- Purpose: lets a worn lifting aid of about 10 kg be put on a storage stand, at a height the user sets by hand.
- Datum: x right, y forward, z up; z = 0 is the part's own reference height.
- It saddles a rail whose back face lies at y = -13, 38 wide, with 60° flanks 18 high and a 9 mm slot.
- One hand knob, 24 across, with an M8 stud at z = 22 and its inner face at y = -33. It rests on a bearing and disc springs 6.05 high and 21 across, and clamps with 1,500 N.
- The knob's nut has two 5 mm guide pins, at z = 12 and z = 2, which reach back through the slot to y = -22.
- The stand's spigot is upright, nominally 12.7 mm and slightly under size. It enters from below on x = 0, y = -34.
- Load: 100 N down, unit empty. Dusty depot.
- Yearly need: 150.

One knob at 1,500 N has to hold 100 N along the rail, which needs a friction of only 0.07. A single short saddle, 74 high, is therefore enough. This one seats on the rail's back and has 0.3 of play at each flank, so it slides easily once loosened.

The body is an A356 investment casting, since its facets slope toward every edge. Seat and knob pocket are milled.

The socket is 12.7 across and ends at z = 2, which leaves 7.3 of metal below the knob's pocket. The end is drawn flat; a drill's 118° point goes 3.8 further and still leaves 3.5. Its mouth lies in a sloping facet where a drill would wander. A 16 mm spot face at z = -21 gives the drill a square start and leaves a socket 23 deep. The upper facet widens round the pocket, so a rim remains at its sides.

Above the stud the pocket's floor runs out through that facet, so the facet's place sets how far the floor reaches. The disc springs are 20 across and bear on the floor with their outer rim. With the facet's corners at y = -50, -35.5 and -21 the floor would end 8.8 from the stud's axis, and the springs would overhang it by 1.2 and bear unevenly. The corners therefore lie 2 further back, at y = -52, -37.5 and -23. That carries the floor to 10.9, and the springs stand on it all round with 0.9 to spare.

CAD program (CadQuery, mm):

```python
"""Socket clamp."""

from math import atan2, radians, tan
import cadquery as cq

RAIL_Y = -13
RAIL_HALF = 19
RAIL_HIGH = 18
FLANK_ANGLE = 60
KNOB_Y = -33
KNOB_POCKET = 25.4
STUD_HOLE = 8.5
FLANK_PLAY = 0.3
CLAMP_SEAT = (FLANK_PLAY, 0)
CLAMP_KNOB_Z = 22
CLAMP = [(12, -50, -16), (12, -52, 7), (14, -37.5, CLAMP_KNOB_Z), (12, -23, 37), (13, -21, -37), (18, 0, 37), (19, 0, -37), (40, 0, -8), (40, 0, -13), (39, -4, -10)]  # the upper facet widens round the knob's pocket, and lies far enough back that the pocket's floor carries the whole disc springs
CLAMP_WING_ENDS = [(19, 13, 40), (-29, -24, -40)]
SOCKET_D, SOCKET_Y, SOCKET_END = 12.7, -34, 2
SOCKET_SPOT_D, SOCKET_SPOT_Z = 16, -21  # a spot face in the sloping facet starts the socket's drill square
GUIDE_PIN = (5, 20)
GUIDE_AT = (10, 20)
GUIDE_HOLE = (GUIDE_PIN[0] + 0.3, 11)
KNOB_BEARING, KNOB_DISC = (21, 4), (8.2, 20, 2 * 0.9, 2.05)  # AXK 0821 with its washers; DIN 2093: bore, outside, thickness and fitted height of the pair (2.35 free)
KNOB_SEAT_Y = KNOB_Y + KNOB_BEARING[1] + KNOB_DISC[3]
SIDES = (1, -1)


def both_sides(points):
    return sorted({(side * x, *rest) for x, *rest in points for side in SIDES})


def faceted(corners):
    """The convex solid that spans the corners."""
    points = [cq.Vector(*c) for c in corners]
    count = len(points)
    facets = {}  # the corners of each facet, with its normal
    for i in range(count):
        for j in range(i + 1, count):
            for k in range(j + 1, count):
                normal = (points[j] - points[i]).cross(points[k] - points[i])
                if normal.Length < 1e-6:
                    continue
                normal = normal.normalized()
                heights = [(p - points[i]).dot(normal) for p in points]
                if max(heights) < 1e-6 or min(heights) > -1e-6:
                    facets[tuple(n for n, h in enumerate(heights) if abs(h) < 1e-6)] = normal

    faces = []
    for members, normal in facets.items():
        ring = [points[n] for n in members]
        centre = sum(ring, cq.Vector(0, 0, 0)) * (1 / len(ring))
        u = (ring[0] - centre).normalized()
        v = normal.cross(u)
        ring.sort(key=lambda p: atan2((p - centre).dot(v), (p - centre).dot(u)))
        faces.append(cq.Face.makeFromWires(cq.Wire.makePolygon(ring, close=True)))
    return cq.Workplane(obj=cq.Solid.makeSolid(cq.Shell.makeShell(faces)))


def seat_half(y, play):
    return RAIL_HALF + play + (y - RAIL_Y) / tan(radians(FLANK_ANGLE))


def rail_seat(play, gap):
    """The room for the rail under a piece that saddles it."""
    right = [(seat_half(y, play), y) for y in (RAIL_Y - gap, RAIL_Y + RAIL_HIGH)]
    return cq.Workplane("XY").polyline(right + [(-x, y) for x, y in right[::-1]]).close().extrude(100, both=True)


def wing_end(root, tip, end):  # the wings end blunt
    return (
        cq.Workplane("YZ")
        .polyline([(RAIL_Y, root), (0, tip), (0, end), (RAIL_Y, end)])
        .close()
        .extrude(50, both=True)
    )


def knob_seat(z):
    """The knob's pocket, its stud's hole, and the holes for the nut's guide pins, which lie toward z = 0."""
    plane = cq.Workplane("XZ", origin=(0, KNOB_SEAT_Y, z))
    seat = plane.circle(KNOB_POCKET / 2).extrude(40)
    seat = seat.union(plane.circle(STUD_HOLE / 2).extrude(-40))
    r, deep = GUIDE_HOLE[0] / 2, GUIDE_HOLE[1]
    for off in GUIDE_AT:
        guide = (
            cq.Workplane("XY", origin=(0, RAIL_Y, z - off))
            .polyline([(0, 1), (r, 1), (r, -deep), (0, -deep - r / tan(radians(59)))])
            .close()
            .revolve(360, (0, 0, 0), (0, 1, 0))
        )
        seat = seat.union(guide)
    return seat


def socket_clamp_body():
    clamp = faceted(both_sides(CLAMP))
    for ends in CLAMP_WING_ENDS:
        clamp = clamp.cut(wing_end(*ends))
    return clamp.cut(rail_seat(*CLAMP_SEAT))


# takes a 1/2 inch spigot of a stand
socket = cq.Workplane("XY", origin=(0, SOCKET_Y, SOCKET_END)).circle(SOCKET_D / 2).extrude(-50)
spot = cq.Workplane("XY", origin=(0, SOCKET_Y, SOCKET_SPOT_Z)).circle(SOCKET_SPOT_D / 2).extrude(-50)

result = socket_clamp_body().cut(knob_seat(CLAMP_KNOB_Z)).cut(socket).cut(spot)
```
